A carousel is turned by a toothed belt that runs level, its middle 43 mm above a steel floor. Please design the support for the gear motor.

The motor is 32 mm across and 95 long, with a 10.8 mm spigot 2 mm high, two M3 threads 10.5 mm to either side of its axis, and a shaft 26 mm long. Its pulley has 16 teeth, is 18 mm long and sits flush with the shaft's end; the belt's middle is 6 mm from that end. The motor's axis is 200.7 mm from the carousel's, and fitters need about 2 mm either way to tension the belt. The floor offers two M3 threads, 44 mm to one side of the motor's axis and 22 mm apart along the belt. The motor is rated at 1.4 N m at 100 rpm, and gives more at stall. Build 800 a year, with no special tools.

There are only 43 mm under the belt, and the motor is 95 long. It must stand above, with its shaft pointing down. The shaft's length then puts its face 43 − 6 + 26 = 63 mm over the floor.

A strip of 3.04 mm aluminium, 40 wide, does this with two bends: a foot on the floor, an upright, and a shelf 60 mm up for the motor. An 11 mm hole centres the spigot, and two 3.4 mm holes take the screws.

The upright stands beside the pulley with its width along the belt. At the rated torque the belt pulls 1400 / 7.64 = 183 N. Bending in the sheet's own plane is slight, 183 x 40 / (3.04 x 40² / 6) = 9 MPa. The pull also twists the upright, as the tight side of the belt can run 33 mm aside: 3 x 183 x 33 / (40 x 3.04²) = 49 MPa, which the alloy bears. It yields in shear at about 110 MPa, though, little more than twice that, and a stalled motor can pull harder still. The motor's driver must therefore limit the current to its rated value.

Slots of 3.5 x 8 mm in the foot let the whole stand slide to tension the belt.

The part in CadQuery (millimetres):

```python
"""Motor stand, drawn about the motor's axis; z = 0 lies 22 mm under the floor.

CENTRE (the carousel's axis) and STAND_FOOT (the floor's threads) are in the machine's own x and y.
"""

import cadquery as cq

FLOOR = 22
RIM = 38
PLATE = 3.04
CENTRE = (-20, -68)
TRAY_BELT = 200.7
STAND_Z = 82
STAND_FOOT = [(CENTRE[0] - 44, CENTRE[1] + TRAY_BELT + v) for v in (-11, 11)]
MOTOR_HOLES = (-10.5, 10.5)


def corners(a, b):
    """The two bend edges whose middles lie at a and b (x, z)."""
    near = cq.selectors.NearestToPointSelector
    return near((a[0], 0, a[1])) + near((b[0], 0, b[1]))


# sheet with square bends of inner radius PLATE
stand = (
    cq.Workplane("XZ")
    .polyline([
        (-52, FLOOR),
        (-24, FLOOR),
        (-24, STAND_Z),
        (20, STAND_Z),
        (20, STAND_Z + PLATE),
        (-24 - PLATE, STAND_Z + PLATE),
        (-24 - PLATE, FLOOR + PLATE),
        (-52, FLOOR + PLATE),
    ])
    .close()
    .extrude(20, both=True)
    .edges("|Y")
    .edges(corners((-24 - PLATE, FLOOR + PLATE), (-24, STAND_Z)))
    .fillet(PLATE)
    .edges("|Y")
    .edges(corners((-24, FLOOR), (-24 - PLATE, STAND_Z + PLATE)))
    .fillet(2 * PLATE)
)

top = cq.Workplane("XY", origin=(0, 0, STAND_Z))
stand = stand.cut(top.circle(11 / 2).extrude(PLATE))
stand = stand.cut(top.pushPoints([(x, 0) for x in MOTOR_HOLES]).circle(3.4 / 2).extrude(PLATE))

# slots to tighten the belt
slots = (
    cq.Workplane("XY", origin=(0, 0, FLOOR))
    .pushPoints([(x - CENTRE[0], y - CENTRE[1] - TRAY_BELT) for x, y in STAND_FOOT])
    .rect(3.5, 8)
    .extrude(RIM - FLOOR)
    .edges("|Z")
    .fillet(1.7)
)
stand = stand.cut(slots)

result = stand
```
